This carrier holds the two motors that swing a drawing toy's arms, and rocks by up to 7.5° to lift the pen. Datum: middle of the rocking axis, which runs along x; front is −y, z up.

- Ears with 3.2 mm holes on the axis, inner faces at x ±38.8 there.
- Motors below, faces at z 0: shafts at (±22, 0), bosses 9 × 1.5 mm, ear holes at (±32.2, 13.4) and (±5.3, −2.1) for 2.6 mm screws.
- Arms: 8.95 mm journals come down round the shafts; the arms' undersides lie at z 6.2.
- Bridge over the arms: underside z 10.8, 2.6 mm screws at (0, ±12), round each a recess 5.55 mm wide and 0.6 mm deep for a post's end.
- Greased cam track, sloping 20°, under (0, −38) at z −6.4 when level.
- Coil spring, 5 mm outside, 0.3 mm wire, pushing up at (0, −31.5), its top at z 0.

The arms weigh down with 60 N mm. Side pushes on them must not reach the motor shafts. 50,000 a year.

Many seats must keep their places on one rocking body, so I mould it whole in ABS: a 2 mm plate with a 3 mm rim all round for stiffness.

Steel pins of 3 × 16 mm are pressed 6 mm deep into bosses at each side and turn in the ears. Two slides form their seats.

Each shaft passes through a bore that is 9.1 mm at the motor's face. The motor's boss centres in it from below, and the arm's journal turns in it from above. Once the play is taken up, a hard side push on an arm therefore ends in the cradle and the bridge, not the shaft. The bore's rim, at z 6.1, carries the arm.

Bosses take the motor screws from below, and two posts take the bridge.

The nose ends in a 3.6 mm follower with a round tip, which keeps touching the sloping track as the cradle tilts. Even without the spring's help its load is only 60/38 = 1.6 N. A short 3.8 mm spigot keeps the spring in place.

The part in CadQuery (millimetres):

```python
"""Cradle."""

import math
import cadquery as cq

PLATE = 2  # the plate's thickness
RIB = 1.4
RIM_H = 3  # stiffening rims
DRAFT = 0.7
PLAY = 0.2  # on the diameter of moulded pivots
LIGHT_GRIP = 0.04
LARGE = dict(d=2.6, head=4.9, high=2.1, pilot=2.05, clear=2.9, boss=5.4)
SHOULDER_X, SHOULDER_Y = 22, 12
ARM_Z = 53.4
ROOT_T = 4.4
END_PLAY = 0.1
JOURNAL_D = 9
MOTOR_OFFSET = 6.5
EAR_PITCH = 31
MOTOR_TURN = 30  # the shoulder motors' leads point this far inward
CRADLE_Z, CRADLE_HALF, EAR_POST_H = 45, 38.5, 5.8
PIN_D, PIN_L, PIN_X = 3, 16, 31  # the toy's outer wall keeps the pins in
BRIDGE_POSTS = ((0, -12), (0, 12))
BRIDGE_Z = 10.8
CHASSIS_Z = 28
CAM_Y = -33
CAM_TRACK = 7
CAM_H = 12.8
CAM_SLOPE = 20
CAM_PHASE = 30  # past its lowest point with the cradle level
FOLLOWER_D = 3.6
BALANCE_Y = -19.5
BALANCE_SPRING = dict(wire=0.3, outer=5, coils=12, free=20)


def polar(radius, angle, about=(0, 0)):
    return about[0] + radius * math.cos(math.radians(angle)), about[1] + radius * math.sin(math.radians(angle))


def both_sides(places):
    return [(side * x, *rest) for x, *rest in places for side in (-1, 1)]


def symmetric(half):
    """A closed outline from its right half, which runs from front to back."""
    return [*half, *[(-x, y) for x, y in reversed(half)]]


def lean(height, angle=DRAFT):
    return abs(height) * math.tan(math.radians(angle))


CAN_CENTRE = polar(MOTOR_OFFSET, 90 + MOTOR_TURN, (SHOULDER_X, 0))  # on the cradle
CRADLE_EARS = both_sides([polar(side * EAR_PITCH / 2, MOTOR_TURN, CAN_CENTRE) for side in (-1, 1)])
FOLLOWER_Y = CAM_Y + CAM_TRACK
FOLLOWER_Z = (CHASSIS_Z + CAM_H - lean(CAM_TRACK, CAM_SLOPE) * math.cos(math.radians(CAM_PHASE))
              + FOLLOWER_D / 2 / math.cos(math.radians(CAM_SLOPE)))  # centre of its round tip


def posts(places, root, tip, d, draft=DRAFT):
    """Round posts or cored holes from height root to height tip, d across at the tip."""
    cone = cq.Solid.makeCone(d / 2 + lean(tip - root, draft), d / 2, abs(tip - root),
                             cq.Vector(0, 0, root), cq.Vector(0, 0, math.copysign(1, tip - root)))
    return cq.Workplane("XY").pushPoints(places).eachpoint(lambda place: cone.moved(place))


def pilots(body, places, mouth, floor, screw):
    """Drafted pilot holes for thread-forming screws, with a lead-in."""
    return (
        body
        .cut(posts(places, mouth, floor, screw["pilot"] - 2 * lean(abs(floor - mouth) - screw["d"])))
        .cut(posts(places, mouth, mouth + math.copysign(0.4, floor - mouth), screw["pilot"], draft=40))
    )


def rimmed_plate(half, z):
    """A flat plate with a stiffening rim all round."""
    points = symmetric(half)
    outline = cq.Sketch().polygon([*points, points[0]]).vertices().fillet(2.5)
    pocket = (
        cq.Workplane("XY", origin=(0, 0, z + PLATE))
        .polyline(points).close()
        .offset2D(-RIB, "intersection")
        .extrude(RIM_H)
        .edges("|Z").fillet(1.2)
    )
    return (
        cq.Workplane("XY", origin=(0, 0, z))
        .placeSketch(outline)
        .extrude(PLATE + RIM_H, taper=DRAFT)
        .cut(pocket)
    )


shoulders = both_sides([(SHOULDER_X, 0)])
under_root = ARM_Z - ROOT_T / 2 - END_PLAY - CRADLE_Z
nose, tip = FOLLOWER_Y - SHOULDER_Y, FOLLOWER_Z - CRADLE_Z

cradle = rimmed_plate([(6, nose - 4), (14, -11), (30, -9.5), (CRADLE_HALF - 1, -5), (CRADLE_HALF - 0.5, 19), (20, 19), (14, 17.5)], 0)

pin_bosses = (
    cq.Workplane("YZ", origin=(PIN_X + 0.5, 0, 0))
    .circle(PIN_D)
    .extrude(CRADLE_HALF - PIN_X - 0.5)
)
pin_holes = (
    cq.Workplane("YZ", origin=(PIN_X + 1.5, 0, 0))
    .circle((PIN_D - LIGHT_GRIP) / 2)
    .extrude(PIN_L)
)
cradle = (
    cradle
    .union(pin_bosses).union(pin_bosses.mirror("YZ"))
    .cut(pin_holes).cut(pin_holes.mirror("YZ"))
)

cradle = (
    cradle
    .union(posts(shoulders, PLATE, under_root, JOURNAL_D + 3.4))
    .cut(posts(shoulders, under_root, 0, JOURNAL_D + PLAY - 0.1))
    .cut(posts(shoulders, under_root, under_root - 0.3, JOURNAL_D + PLAY, draft=45))
)

cradle = cradle.union(posts(CRADLE_EARS, PLATE, EAR_POST_H, LARGE["boss"]))
cradle = pilots(cradle, CRADLE_EARS, 0, EAR_POST_H, LARGE)
cradle = cradle.union(posts(BRIDGE_POSTS, PLATE, BRIDGE_Z + 0.6, LARGE["boss"]))
cradle = pilots(cradle, BRIDGE_POSTS, BRIDGE_Z + 0.6, PLATE, LARGE)
cradle = cradle.union(posts([(0, BALANCE_Y - SHOULDER_Y)], 0, -2, BALANCE_SPRING["outer"] - 1.2))

follower = cq.Workplane("XY", origin=(0, nose, tip))
cradle = (
    cradle
    .union(follower.circle(FOLLOWER_D / 2).extrude(-tip))
    .union(follower.sphere(FOLLOWER_D / 2))
)

result = cradle
```
